- Oil that condenses in a diffusion pump's outlet must run back to the boiler. This part takes it from the outlet elbow down to the drain pipe.
- Datum: the drain pipe's level axis, 243 mm from the pump's axis. This part stands upright over that point.
- Drain pipe: 20 mm outside, with a 10 mm hole in its top.
- Elbow: an 18.2 mm hole in its underside. The elbow's inner surface is 67 mm above the datum there and rises at 16 degrees away from the pump. No oil may collect round the hole.
- The boiler's oil stands 21 mm above the datum, so the lower part of the path is always full and gas cannot pass.
- Both joints must be vacuum-tight. Air pressure outside, hot oil inside.
- 120 a year.

Oil only runs back if nothing at the top holds it up, so the upper end matters most. A square end would either stand up as a lip in the sloping elbow or leave a pocket on one side. I cut it at 16 degrees, like the elbow's floor, and let it end about 0.5 mm below the inner surface. Oil then runs straight in.

The lower end is coped to a 20 mm round, so it sits on the drain pipe like a saddle and leaves a close gap for the weld.

The tube is 18 mm outside, for the elbow's hole, with a 2 mm wall. Its 14 mm bore leaves the 10 mm drain hole uncovered. Vacuum puts only 0.1 x 9 / 2 = 0.45 MPa into the wall.

S235 tube suits the welds at both ends. Sawing and coping are all the work; the inside stays bare and the outside is painted.

CAD program (CadQuery, mm):

```python
"""Oil return pipe."""

import math

import cadquery as cq

RETURN_D = 18
RETURN_T = 2
RETURN_TOP = 275.5
RETURN_MITRE = 16
DRAIN_Z = 209
DRAIN_D = 20

mitre_z = RETURN_TOP - DRAIN_Z
mitre_rise = RETURN_D * math.tan(math.radians(RETURN_MITRE))

pipe = (
    cq.Workplane("XY")
    .circle(RETURN_D / 2)
    .circle(RETURN_D / 2 - RETURN_T)
    .extrude(RETURN_TOP)
)

# everything above the mitre
above = (
    cq.Workplane("XZ")
    .polyline(
        [
            (-RETURN_D, mitre_z - mitre_rise),
            (RETURN_D, mitre_z + mitre_rise),
            (RETURN_D, RETURN_TOP + RETURN_D),
            (-RETURN_D, RETURN_TOP + RETURN_D),
        ]
    )
    .close()
    .extrude(RETURN_D, both=True)
)

drain = cq.Workplane("YZ").circle(DRAIN_D / 2).extrude(RETURN_D, both=True)

result = pipe.cut(above).cut(drain)  # coped to the drain pipe
```
